A slotted light sensor tells a robot's axis where home is, and this part interrupts its beam. It mounts on a moving face 23 mm from the sensor's base, with two M3 screws 10 mm apart along the travel; the middle of the sensor's 5 mm slot lies 13 mm to the side of the screw line, the face ends at most 6 mm from that line on the same side, and the slot is open from 6 to 15 mm above the base. The axis may overrun home by 4 mm with the beam still blocked, loads are only those of handling and vibration, and 800 a year are needed.

An angle from one strip of sheet does this. I cut it by laser from 1 mm DC01, bend it once to a 1 mm inside radius, tumble it and plate it with zinc.

The foot lies on the moving face, and the vane drops 15 mm toward the sensor. Its end stands 8 mm above the base, so it covers 7 mm of the slot's depth and stays 2 mm off the floor. Centred at 13 mm, the 1 mm vane has 2 mm of air on each side.

The part is 18 mm wide along the travel. Centred on the beam at home, the vane still extends 5 mm past it after a 4 mm overrun. Two 3.4 mm holes match the screws and stop the flag from twisting.

The model, in CadQuery:

```python
"""Home flag. Origin on the moving face, midway between the screws; the sensor's base lies at z = -23."""

import cadquery as cq

CLEAR = {3: 3.4, 4: 4.5, 5: 5.5, 6: 6.6, 8: 9}
CLAMP_HOLES = (-5, 5)
FLAG_HALF = 9
FLAG_T = 1
FLAG_REACH = 13
FLAG_DROP = 15

reach = FLAG_REACH
drop = FLAG_DROP

inside = reach - FLAG_T / 2
outside = reach + FLAG_T / 2

vane = (
    cq.Workplane("YZ")
    .moveTo(-4, 0)
    .lineTo(inside - FLAG_T, 0)
    .tangentArcPoint((FLAG_T, -FLAG_T))
    .lineTo(inside, -drop)
    .lineTo(outside, -drop)
    .lineTo(outside, -FLAG_T)
    .tangentArcPoint((-2 * FLAG_T, 2 * FLAG_T))
    .lineTo(-4, FLAG_T)
    .close()
    .extrude(FLAG_HALF, both=True)
    .faces(">Z")
    .workplane(origin=(0, 0, FLAG_T))
    .pushPoints([(x, 0) for x in CLAMP_HOLES])
    .hole(CLEAR[3], FLAG_T)
)

result = vane
```
